Seal wanted between an aluminium resin bottle and its screw-on valve cap. The bottle hangs mouth down, so the joint is always wet, under at most 0.03 bar.

The datum is the floor inside the cap. The bottle's mouth is a flat ring, 24 mm inside and 32 mm outside, and comes down on that floor as the 32 x 3 mm thread is tightened. Just above the floor, the cap has a relief of 32.6 mm diameter and 4.5 mm height below the thread. In the middle of the floor lies a flush disc, 26 mm in diameter; its resin holes stay within a 22 mm circle and must not be covered. Neck and cap are both 11 mm long, so the bottle's shoulder lands on the cap when the mouth is all the way down on the floor.

The seal should stay in the cap when the bottle comes off. Bottles are changed by hand. Quantity: 300 a year.

With so little pressure, a flat ring squeezed between two flat faces is enough. I cut it by laser from 1.5 mm EPDM sheet, which needs no mould.

The bore is 24 mm, the same as the bottle's mouth, so resin meets no step there, and the disc's holes stay open. The outside is 31.8 mm: nearly the full width of the mouth, and 0.4 mm clear of the relief all round. The soft ring is pushed in past the thread, which then keeps it in the cap.

Hand tightening should bring the mouth to about 1.2 mm from the floor, a squeeze of 0.3 mm or 20%. The shoulder then still stands 1.2 mm off the cap, so the thread's pull goes into the seal and not into the shoulder. How EPDM lasts in each resin is to be tested.

The model, in OpenSCAD:

```openscad
// Neck gasket.

$fn = 96;

neck_d = 32;
throat_d = 24;
seal_t = 1.5;
bore = throat_d;
outside = neck_d - 0.2;
length = seal_t;
eps = 0.01;

difference() {
    cylinder(d = outside, h = length);
    translate([0, 0, -eps])
        cylinder(d = bore, h = length + 2 * eps);
}
```
